Two focusing rings on the lens of our mask aligner are turned by hand and read to one line, 5 µm or 1.8°. Each needs a small handle that a fingertip can push round. One design should serve both.

The rings are aluminium, with knurled bands 126.5 and 167 mm in diameter. The handle points straight outward, 25 mm above the ring's lower face. That is 4.5 mm below the upper edge of the smaller band and 6 mm below that of the larger. Behind the surface there is at least 21 mm of metal. Each ring turns one full turn either way, and on the larger one the column's socket comes within 29.5 mm of the band.

At either end of its travel a ring stops hard, and a finger may then push with 20 N.

Bare or gloved hands, clean room air. With two per machine, we need 80 a year.

A fingertip needs something round to push, firmly fixed in a narrow knurled band. The handle is a single turned pin of stainless steel 303, which stands constant touching without a coating.

It stands out 14 mm, so it passes the column's socket with about 15 mm to spare. The outer 6 mm is a 7.5 mm head with a 3 mm rounded end, which is smooth under the finger. A 5 mm shank below it forms the shoulder that seats on the ring, and stays within both bands.

The stud is M3 and 6 mm long, twice its diameter, because it holds in aluminium. A short runout groove lets the shoulder seat.

That groove is the weakest section, 2.25 mm across. With 20 N at the middle of the head, 11 mm out and 12.1 mm from the groove's inner end, it would see 20 × 12.1 / 1.12 = 216 MPa if the shoulder gave no support. That is still below the yield strength of about 240 MPa.

The part in build123d (millimetres):

```python
"""Ring handle. z = 0 is the shoulder that seats on the band, and z points outward from the ring."""

from build123d import *

ADD = Mode.ADD
CUT = Mode.SUBTRACT
HERE = Location()


def outline(points, plane=Plane.XY):
    """A closed sketch through (u, v) or (u, v, corner radius)."""
    with BuildSketch(plane, mode=Mode.PRIVATE) as sketch:
        with BuildLine():
            Polyline(*[point[:2] for point in points], close=True)
        make_face()
        for u, v, radius in (point for point in points if len(point) == 3):
            fillet(sketch.vertices().sort_by_distance((u, v, 0))[0], radius)
    return sketch.sketch


def turned(*profile, mode=ADD, place=HERE):
    """Revolves a closed profile of (diameter, z) or (diameter, z, corner radius) about the place's z axis."""
    section = outline([(d / 2, *rest) for d, *rest in profile], Plane(place * Plane.XZ.location))
    revolve(section, place.z_axis, mode=mode)


def steps(start, *rows, hole=0, mode=ADD):
    """A stepped round body from z = start; each row is (diameter, z at which it ends)."""
    ends = [start, *(z for _, z in rows)]
    turned((hole, start), *[(d, z) for (d, _), *span in zip(rows, ends, ends[1:]) for z in span], (hole, ends[-1]), mode=mode)


def relief(d, pitch, z0, z1):
    """The groove in which an outside thread runs out."""
    steps(z0, (d + 0.01, z1), hole=d - 1.5 * pitch, mode=CUT)


with BuildPart() as piece:
    turned((0, -6), (2.2, -6), (3, -5.6), (3, 0), (5, 0), (5, 6), (7.5, 8), (7.5, 14, 3), (0, 14))
    relief(3, 0.5, -1.1, 0)

result = piece.part
```
